Lower deck of a wheeled school robot: chassis and motor-driver board in one. Datum: deck centre, x right, y forward, mm.

- Tyres 43 dia x 18, mid-planes x ±49, axle at y 0, 5 above the top face.
- Motor clamps: M2 at (±31.3, ±9), feet reaching out to x ±37.7.
- Posts: M3 at (±43, ±30) with 7 mm washers under the board; the front two press down 19 N each.
- Controller pillars: M3 at (±24.13, -22), (19.05, 29.34), (-8.89, 29.34).
- Casters: M2 at (±8, ±39.5).
- 4P4C jacks at x 27.6, mouths at y ±45: four pins in 0.9 holes, 1.27 apart across, alternately 13.5 and 16.04 inboard; two pegs in 2.5 holes, 6 inboard, ±3.7 across.
- Two-pole terminals, 5 pitch, 1.3 holes: pins centred at (-25.5, ±38).
- Motor sockets, 2 pitch, 0.8 holes: (±32.5, 17.5). Two-pin header, 2.54 pitch, 1.0 holes: (-29, 28).

Loose leads need tying points. Indoor use; 2,000 a year.

The board must carry copper and load together, so it is 1.6 mm FR4, etched, drilled and routed to 105 x 90 mm.

The wheels set the outline. A notch 15 mm deep and 53 mm long on each side ends at x 37.5, which supports all but the last 0.2 mm of the clamp's foot and leaves 2.5 mm to the tyre. Its ends lie at y ±26.5, just where the 7 mm washers of the posts begin, so those seat fully. The tyre has at least 5 mm fore and aft.

Each post stands on an ear beside the notch. There 19 N x 5.5 mm = 105 N mm acts on a section 18.5 mm wide, which gives 13 MPa, little for FR4. The notch corners have a 1 mm radius.

M3 holes are 3.2 mm and M2 holes 2.4 mm. Two slots of 10 x 3 mm take ties for the leads. Six spare M3 holes lie in the caster rows, and the outer corners are cut by 7 mm.

CAD program (CadQuery, mm):

```python
"""Motor board."""

import cadquery as cq

SIDES = (-1, 1)
M3_HOLE = 3.2
M2_HOLE = 2.4
MOTOR_X = 36.3  # the gearbox's front, from the middle of the robot
BOARD_T = 1.6
DECK_W, DECK_L, DECK_CORNER = 105, 90, 7
NOTCH_L, NOTCH_X, ROUTER_R = 53, 37.5, 1
POST_X, POST_Y = 43, 30
POSTS = [(i * POST_X, j * POST_Y) for i in SIDES for j in SIDES]
END_ROW_Y = 39.5  # casters and spare holes at both ends
HOLE_SPAN = 16  # between the two screws of a caster
TIE_SLOT_AT, TIE_SLOT_L, TIE_SLOT_W = (26, 22), 10, 3  # spare slots for leads
CLAMP_SCREWS = 18
CLAMP_EAR_AT = 5
PITCH = 2.54
JACK_PINS = [((k - 1.5) * 1.27, 13.5 + k % 2 * PITCH, 0.9) for k in range(4)]
JACK_PEGS = [(i * 3.7, 6, 2.5) for i in SIDES]
TERMINAL_PITCH = 5
TERMINAL_PIN_Y = 4
TERMINAL_PINS = [(i * TERMINAL_PITCH / 2, TERMINAL_PIN_Y, 1.3) for i in SIDES]
MOTOR_SOCKET_PINS = [(i, 0, 0.8) for i in SIDES]


def seat(x, y, turn=0):
    """A part's place on the upper face of its board."""
    return cq.Location((x, y, BOARD_T), (0, 0, 1), turn)


def row_pins(count):
    return [((k - (count - 1) / 2) * PITCH, 0, 1) for k in range(count)]


def holes_of(seats, pins):
    """(x, y, drill) on the board for the pins of parts at those seats."""
    return [(*(place * cq.Location((x, y, 0))).toTuple()[0][:2], drill) for place in seats for x, y, drill in pins]


def both_sides(points):
    return sorted({(i * x, y) for x, y in points for i in SIDES})


UNO_W, UNO_REAR = 53.34, -36.7


def uno(along, across):
    """A point of the Uno layout, measured from the corner at the barrel socket."""
    return UNO_W / 2 - across, UNO_REAR + along


UNO_REAR_HOLES = 14.7  # the rear pair stands in line, so that an M3 head clears the barrel socket and the green strip
UNO_HOLES = [uno(UNO_REAR_HOLES, 2.54), uno(UNO_REAR_HOLES, 50.8), uno(66.04, 7.62), uno(66.04, 35.56)]
DECK_JACK_X, DECK_TERMINAL_AT = 27.6, (-25.5, 42)
DECK_JACKS = [seat(DECK_JACK_X, -DECK_L / 2), seat(DECK_JACK_X, DECK_L / 2, 180)]
DECK_TERMINALS = [seat(DECK_TERMINAL_AT[0], -DECK_TERMINAL_AT[1]), seat(*DECK_TERMINAL_AT, 180)]
MOTOR_SOCKETS = [seat(i * 32.5, 17.5) for i in SIDES]  # beside the controller, where a finger reaches them
JUMPER_SEAT = seat(-29, 28)
CASTER_SCREWS = [(i * HOLE_SPAN / 2, j * END_ROW_Y) for j in SIDES for i in SIDES]
CLAMP_HOLES = [(i * (MOTOR_X - CLAMP_EAR_AT), j * CLAMP_SCREWS / 2) for i in SIDES for j in SIDES]
LOWER_SPARES = [(x, j * END_ROW_Y) for x in (-34.5, -18, 18) for j in SIDES]
PIN_HOLES = (
    holes_of(DECK_JACKS, JACK_PINS + JACK_PEGS) + holes_of(DECK_TERMINALS, TERMINAL_PINS)
    + holes_of(MOTOR_SOCKETS, MOTOR_SOCKET_PINS) + holes_of([JUMPER_SEAT], row_pins(2))
)


def drill(board, holes):
    """Takes round holes (x, y, diameter) out of the board."""
    for d in sorted({h[2] for h in holes}):
        points = [h[:2] for h in holes if h[2] == d]
        board = board.cut(cq.Workplane("XY").pushPoints(points).circle(d / 2).extrude(BOARD_T))
    return board


def sized(points, d):
    return [(x, y, d) for x, y in points]


board = cq.Workplane("XY").rect(DECK_W, DECK_L).extrude(BOARD_T).edges("|Z").chamfer(DECK_CORNER)

# wheel notches
notches = (
    cq.Workplane("XY")
    .pushPoints([(i * DECK_W / 2, 0) for i in SIDES])
    .rect(DECK_W - 2 * NOTCH_X, NOTCH_L)
    .extrude(BOARD_T)
    .edges("|Z")
    .fillet(ROUTER_R)
)
tie_slots = (
    cq.Workplane("XY")
    .pushPoints(both_sides([TIE_SLOT_AT]))
    .slot2D(TIE_SLOT_L, TIE_SLOT_W)
    .extrude(BOARD_T)
)
board = board.cut(notches).cut(tie_slots)

board = drill(board, sized(POSTS + LOWER_SPARES + UNO_HOLES, M3_HOLE) + sized(CASTER_SCREWS + CLAMP_HOLES, M2_HOLE))
board = drill(board, PIN_HOLES)

result = board
```
